- Closes the underside of a folding toy quadcopter, stands it on the ground and carries the rear arms' lower bearings.
- Datum: centreline at ground level; x to the tail, z up, mm.
- Shell above: floor at z 14.8. Posts 3.1 across hang to z 8.5 at (−22, ±12) and (37, ±5), and to z 6.6 at (51.2, ±18.6). The last two are the pillars that stop the open arms, 5.3 across above z 7.3.
- Rear arms: 6 mm journals at (37, ±21), from z 7.0 to 4.7. A thumb presses 25 N down at y ±24.8.
- Wi-Fi board, 32 × 20, 0.9 W: centre x 2, underside z 9.6, holes (−11.5, 7.5) and (15.5, −7.5).
- Downward camera at (−22, 0): 5.6 mm barrel, shoulder at z 8.8.
- Nose camera brackets: plates at y ±11.8 to ±14.0, z 5.9 to 14.75, back to x −27. Two upright ribs stand 1.3 proud of each plate's outer face, at x −34.0 to −32.9 and −30.8 to −29.7. The camera's flex comes in through the front wall at y 4.6, z 13.3.
- A driver must reach screws at (47, ±22.5).
- Dry use; 150,000 a year.

The cover is a shallow tray with two ears, moulded in ABS with 1 mm walls. Its rim rises to the shell's floor, and sunk seats under all six posts take screws from below.

The ears are the hard part. A 25 N thumb acts 13.8 mm outside the tray wall. Two ribs, each 1.1 mm thick and 4.2 mm deep through the plate, have a section modulus of 6.5 mm³ and would see 53 MPa alone. So a diagonal rib runs to the rear post, where the ear is screwed as well.

Two slotted walls on each side guide a camera bracket with 0.04 to 0.13 mm of play a side. The bracket's ribs lie between the two walls and keep it from sliding out, and the shell's floor shuts the slots from above. The downward camera sits in a bored boss with a short hood. Thirty slots let out the Wi-Fi board's heat. Four feet reach the ground, and notches in the ears let the driver pass.

The part in CadQuery (millimetres):

```python
"""Belly cover."""

import math
import cadquery as cq

SIDES = (-1, 1)  # left, right
WALL = 1.0
GAP = 0.2
LEAD_IN = 0.3
DRAFT, RIB_DRAFT, NO_DRAFT_TO = 1.0, 0.6, 3.0
SCREW_PILOT = 1.1
SCREW_CLEAR = 1.6
BOSS_D = 3.2
WELL_D, WELL_BORE, WELL_LIP = 5.2, 3.2, 0.7  # sunk screw seats
BELLY_Z = 4.4
FLOOR_Z = 14.8
BELLY = [(-35.3, 17, 2.5), (20, 17.3, 3), (24, 11, 2), (44, 11, 3)]
EARS = [(29.5, 25, 3), (38, 27.4, 8), (44, 25.4, 6), (54.1, 20.4, 2.8), (54.1, 15.8, 2.5), (43, 10, 2)]  # under the rear hinges
REAR_HINGE = (37, 21)
REAR_POD_Z = 3.7
ARM_LENGTH, ARM_OFFSET, ARM_TOE, ELBOW, ELBOW_R, ARM_SWING = 74, 6.2, 4, 50, 9, 110
ARM_HALF = 5.55
ROOT_H = 7.6
ROOT_TOP = FLOOR_Z - GAP - REAR_POD_Z
TRUNNION_D = 6
PILLAR_D = 5.6
PILLAR_TURN, PILLAR_JOINT = 16, 6.6  # degrees round the elbow at which the open arm meets its pillar; z of its screwed foot
SEAT_D, SEAT_RIB_X, SEAT_RIB_DROP, DRIVER_D = 8.8, 3.8, 1.8, 3.6  # the ribbed seats of the rear arms in the belly
CHEEK_Y = 11.3
TAIL_Z = 0.5
TAIL_T = 2.2
TAIL_LOW = 5.9
TAIL_WALL_X = -29.6
WIFI_Z = 9.6
WIFI_HOLES = [(-11.5, 7.5), (15.5, -7.5)]
FLOW_X = -22
BARREL_D = 5.6
FLOW_Z, HOOD_H = 8.8, 1.4
TAIL_SCREWS = [(47, s * 22.5) for s in SIDES]
BELLY_SCREWS = [(x, s * y, 8.5) for x, y in ((-22, 12), (37, 5)) for s in SIDES]
FEET = [(x, s * y) for x, y in ((-15, 14), (39, 9)) for s in SIDES]


def tan(degrees):
    return math.tan(math.radians(degrees))


def polar(r, degrees):
    return cq.Vector(r * math.cos(math.radians(degrees)), r * math.sin(math.radians(degrees)), 0)


def both(half):
    """The corners of a symmetric plan, anticlockwise."""
    return [(x, -y, r) for x, y, r in half] + [(x, y, r) for x, y, r in reversed(half) if y]


def rect(x0, x1, y0, y1, r=0.0):
    (x0, x1), (y0, y1) = sorted((x0, x1)), sorted((y0, y1))
    return [(x0, y0, r), (x1, y0, r), (x1, y1, r), (x0, y1, r)]


def outline(corners, inset=0.0, z=0.0, least=0.3):
    """A closed wire through corners (x, y, radius), moved inward by inset."""
    points, bends = [cq.Vector(x, y, z) for x, y, _ in corners], []
    for k, point in enumerate(points):
        come = (point - points[k - 1]).normalized()
        go = (points[(k + 1) % len(points)] - point).normalized()
        turn = math.atan2(come.cross(go).z, come.dot(go))
        inward = cq.Vector(0, 0, 1).cross(come + go).normalized()
        corner = point + inward * (inset / math.cos(turn / 2))
        r = corners[k][2] and max(corners[k][2] - math.copysign(1, turn) * inset, least)
        run = r * abs(math.tan(turn / 2))
        middle = corner + inward * math.copysign(r / math.cos(turn / 2) - r, turn)
        bends.append((corner - come * run, middle, corner + go * run))
    edges = []
    for k, (a, middle, b) in enumerate(bends):
        following = bends[(k + 1) % len(bends)][0]
        if corners[k][2]:
            edges.append(cq.Edge.makeThreePointArc(a, middle, b))
        if (following - b).Length > 1e-5:
            edges.append(cq.Edge.makeLine(b, following))
    return cq.Wire.assembleEdges(edges)


def prism(corners, *levels):
    """A solid through a plan at several levels (z, inset)."""
    return cq.Solid.makeLoft([outline(corners, inset, z) for z, inset in levels], True)


def block(corners, z0, z1, draft=DRAFT, inset=0.0):
    """A prism that narrows from z0 toward z1; low ones need no draft."""
    if abs(z1 - z0) <= NO_DRAFT_TO or not draft:
        return cq.Solid.extrudeLinear(outline(corners, inset, z0), [], cq.Vector(0, 0, z1 - z0))
    return prism(corners, (z0, inset), (z1, inset + abs(z1 - z0) * tan(draft)))


def peg(x, y, d, z0, z1, draft=RIB_DRAFT):
    """A round boss, or the pin of a hole, that is d across at z0 and narrows toward z1."""
    base, way, high = cq.Vector(x, y, z0), cq.Vector(0, 0, math.copysign(1, z1 - z0)), abs(z1 - z0)
    if high <= NO_DRAFT_TO or not draft:
        return cq.Solid.makeCylinder(d / 2, high, base, way)
    return cq.Solid.makeCone(d / 2, d / 2 - high * tan(draft), high, base, way)


def bore(x, y, d, z0, z1, draft=RIB_DRAFT):
    """The pin of a hole with a lead-in chamfer at its mouth, z0."""
    high = abs(z1 - z0)
    end = d / 2 - high * tan(draft) * (high > NO_DRAFT_TO)
    return (
        cq.Workplane("XZ", origin=(x, y, 0))
        .polyline([
            (0, z0),
            (d / 2 + LEAD_IN, z0),
            (d / 2, z0 + math.copysign(LEAD_IN, z1 - z0)),
            (end, z1),
            (0, z1),
        ])
        .close()
        .revolve(360, (0, 0, 0), (0, 1, 0))
    )


def well(x, y, foot, joint, lip=WELL_LIP):
    """A sunk screw seat that rises from foot, with a lip that centres the boss above: its body, and its holes."""
    holes = [
        peg(x, y, WELL_BORE, foot - 0.01, joint - WALL),
        peg(x, y, SCREW_CLEAR, joint - WALL - 0.5, joint + 0.5),
        bore(x, y, BOSS_D + 0.1, joint + lip, joint),
    ]
    return peg(x, y, WELL_D, foot + 0.5, joint + lip), holes


ELBOW_X = ARM_LENGTH - ARM_OFFSET / tan(ELBOW)


def arm_half(z):
    return ARM_HALF - z * tan(DRAFT)


def pillar_at(side):
    """Where the pillar stands that stops the open rear arm."""
    way = -side
    elbow = cq.Vector(ELBOW_X + (ARM_HALF - ELBOW_R) * tan(ELBOW / 2), ELBOW_R - ARM_HALF, 0)
    spot = elbow + polar(ELBOW_R - ARM_HALF + arm_half(ROOT_TOP + GAP) + PILLAR_D / 2 + 0.05, PILLAR_TURN - 90)
    hinge = cq.Location((REAR_HINGE[0], side * REAR_HINGE[1], 0), (0, 0, 1), way * (ARM_SWING + ARM_TOE))
    x, y, _ = (hinge * cq.Location((spot.x - ARM_LENGTH, way * (spot.y - ARM_OFFSET), 0))).toTuple()[0]
    return x, y


SEAT_SCREWS = [(*pillar_at(s), PILLAR_JOINT) for s in SIDES]  # they hold the belly's ears


def make_belly_cover():
    floor, seat, wall_x = BELLY_Z + WALL, FLOOR_Z - 2 * GAP - ROOT_H, BELLY[0][0]
    levels = ((BELLY_Z, 0.5), (BELLY_Z + 0.5, 0), (floor, 0))
    body = (
        cq.Workplane(obj=prism(both(BELLY), *levels))
        .union(prism(both(EARS), *levels))
        .union(block(both(BELLY), floor, FLOOR_Z, RIB_DRAFT))
        .cut(block(both(BELLY), FLOOR_Z, floor, RIB_DRAFT, WALL))
    )
    for s in SIDES:
        # Lower seat of a rear arm's trunnion: ribs above and below the ear tie it to the wall, the screws and the pillar
        hinge = cq.Vector(REAR_HINGE[0], s * REAR_HINGE[1], 0)
        pillar = cq.Vector(*pillar_at(s), 0)
        screw_x, screw_y, joint = BELLY_SCREWS[2 + (s > 0)]
        body = body.union(peg(hinge.x, hinge.y, SEAT_D, floor, seat))
        for x in (hinge.x - SEAT_RIB_X, hinge.x + SEAT_RIB_X):
            body = body.union(block(rect(x - 0.55, x + 0.55, s * (BELLY[-1][1] - 0.5), hinge.y), floor, seat))
            body = body.union(block(rect(x - 0.55, x + 0.55, screw_y, hinge.y + s), BELLY_Z, BELLY_Z - SEAT_RIB_DROP))
        body = body.union(block(rect(screw_x - 0.55, screw_x + 0.55, screw_y, s * (BELLY[-1][1] - 0.5)), floor, joint, RIB_DRAFT))
        angle = math.degrees(math.atan2(pillar.y - hinge.y, pillar.x - hinge.x)) - s * 6
        rib = block(rect(0, (pillar - hinge).Length, -0.55, 0.55), floor, seat)
        body = body.union(rib.moved(cq.Location(hinge, cq.Vector(0, 0, 1), angle)))
        body = body.cut(bore(hinge.x, hinge.y, TRUNNION_D + GAP, seat, BELLY_Z))
        # Two slotted walls hold the tail of a cheek, the nose camera's bracket
        body = body.union(block(rect(TAIL_WALL_X, TAIL_WALL_X + 1.2, s * 10.2, s * 16.4), floor, FLOOR_Z - 1, RIB_DRAFT))
        y = CHEEK_Y + TAIL_Z
        body = body.cut(block(rect(wall_x - 1, TAIL_WALL_X + 1.6, s * (y - 0.13), s * (y + TAIL_T + 0.13)), FLOOR_Z + 0.1, TAIL_LOW, RIB_DRAFT))
        for x, top in ((wall_x - 0.5, FLOOR_Z), (TAIL_WALL_X - 0.5, FLOOR_Z - 1)):
            body = body.cut(prism(rect(x, x + 2.2, s * y, s * (y + TAIL_T)), (top - 0.6, 0), (top, -0.45)))
    for x, y in TAIL_SCREWS:  # the driver's way to the tail screws
        body = body.cut(block(rect(x - DRIVER_D / 2, x + DRIVER_D / 2, y - math.copysign(DRIVER_D / 2, y), 2 * y, 1.7), BELLY_Z, floor))
    body = body.cut(block(rect(wall_x - 1, wall_x + 2, 0.5, 8.5), FLOOR_Z + 0.1, FLOOR_Z - 2.8))  # way of the camera's flex
    wells = [well(x, y, BELLY_Z, z) for x, y, z in BELLY_SCREWS + SEAT_SCREWS]
    for boss, _ in wells:
        body = body.union(boss)
    for _, holes in wells:
        for hole in holes:
            body = body.cut(hole)
    # Posts of the Wi-Fi board
    for x, y in WIFI_HOLES:
        body = (
            body.union(peg(x, y, BOSS_D, floor, WIFI_Z))
            .union(peg(x, -y, 2, floor, WIFI_Z))
            .cut(peg(x, y, SCREW_PILOT, WIFI_Z, floor, 0))
        )
    # Seat and hood of the downward camera
    body = (
        body.union(peg(FLOW_X, 0, BARREL_D + 2.3, floor, FLOW_Z))
        .union(cq.Solid.makeCone(5.3, 3.9, HOOD_H, cq.Vector(FLOW_X, 0, BELLY_Z), cq.Vector(0, 0, -1)))
        .cut(bore(FLOW_X, 0, BARREL_D + 0.2, FLOW_Z, BELLY_Z - HOOD_H - 0.1))
    )
    for x, y in FEET:
        body = body.union(block(rect(x - 3, x + 3, y - 1, y + 1, 0.8), BELLY_Z, 0, 4))
    vents = cq.Workplane("XY", origin=(2, 0, BELLY_Z)).rarray(8, 3, 3, 10).slot2D(6, 1.4).extrude(WALL)
    return body.cut(vents)


result = make_belly_cover()
```
